- Purpose: hold one upper corner of a vehicle's plastic nose panel, ahead of the end of a steel frame rail.
- Datum: front end of the rail, on its underside and centreline. The rail is 25.4 mm wide, and the part is welded beneath it.
- Panel screw: M6, driven from outside, with no access behind. Its seat, the panel's inner face, is 119 mm ahead, 12 mm outboard and 21 mm below the datum.
- The panel falls away at 31.3°, in a direction 9° outboard of straight ahead.
- Load: 40 N on the screw, jolts included.
- Rain and road dirt.
- Quantity: 200 a year; left and right should be the same part.

A strip with one bend joins a level rail to a sloping panel, so I laser-cut it from 4.76 mm S235 and fold it once by 31.3°. The level leg is 135 mm long and laps about 50 mm under the rail for welding.

The 9° is not bent in. The whole tab is welded at that angle, so it stays symmetrical and one part serves both sides.

At the end of the rail the load makes 40 N × 120 mm = 4.8 N m. A strip 40 mm wide has a modulus of 151 mm³, so the stress is 32 MPa.

Nobody can hold a nut behind the panel. An 8.7 mm hole in the sloping leg takes a pressed-in M6 clinch nut, with 14 mm of strip beyond the hole's centre.

CAD program (FreeCAD, mm):

```python
"""Bonnet tab. The origin is the panel screw's seat, not the rail's end; x runs forward along the tab and z up."""

import math
import FreeCAD as App
import Part
from FreeCAD import Vector


def sin(degrees):
    return math.sin(math.radians(degrees))


def cos(degrees):
    return math.cos(math.radians(degrees))


def tan(degrees):
    return math.tan(math.radians(degrees))


THICK_SHEET = 4.76
CLINCH_HOLE = {3: 4.2, 4: 5.4, 6: 8.7}
DECK_Z = 750
SKIN = 4
BONNET_SLOPE = 31
BONNET_SWEEP = 9
WING_SLOPE = math.degrees(math.atan(tan(BONNET_SLOPE) / cos(BONNET_SWEEP)))
BONNET_SCREW_AT = (275, -115)
BEAM_W = 38.1
TOP_RAIL_Z = DECK_Z - SKIN - BEAM_W
BRACKET_W = 40
BRACKET_R = 5
TAB_DROP = TOP_RAIL_Z - (DECK_Z + BONNET_SCREW_AT[1] * sin(WING_SLOPE) - SKIN * cos(WING_SLOPE))
BONNET_TAB_LINE = [(14 * cos(WING_SLOPE), -14 * sin(WING_SLOPE)), (-TAB_DROP / tan(WING_SLOPE), TAB_DROP), (-170, TAB_DROP)]


def bent_strip(line, t, radii, width):
    """A strip of thickness t on the left of a line in XZ, with an inside radius at each bend."""
    points = [Vector(x, 0, z) for x, z in line]
    ways = [(b - a).normalize() for a, b in zip(points, points[1:])]
    lefts = [Vector(-w.z, 0, w.x) for w in ways]
    far = [p + (a + b) * (t / (1 + a.dot(b))) for p, a, b in zip(points, lefts[:1] + lefts, lefts + lefts[-1:])]
    face = Part.Face(Part.makePolygon(points + far[::-1] + points[:1]))
    strip = face.extrude(Vector(0, width, 0))
    strip.translate(Vector(0, -width / 2, 0))
    for near_p, far_p, a, b, r in zip(points[1:-1], far[1:-1], ways, ways[1:], radii):
        turns_left = a.x * b.z - a.z * b.x > 0
        near_r = r + t if turns_left else r
        far_r = r if turns_left else r + t
        for corner, radius in ((near_p, near_r), (far_p, far_r)):
            edges = [e for e in strip.Edges if e.CenterOfMass.distanceToPoint(corner) < 1e-3]
            strip = strip.makeFillet(radius, edges)
    return strip


tab = bent_strip(BONNET_TAB_LINE, THICK_SHEET, [BRACKET_R], BRACKET_W)
screw_axis = Vector(sin(WING_SLOPE), 0, cos(WING_SLOPE))
hole = Part.makeCylinder(CLINCH_HOLE[6] / 2, 4 * SKIN, screw_axis * (-2 * SKIN), screw_axis)

result = tab.cut(hole)
Part.show(result)
```
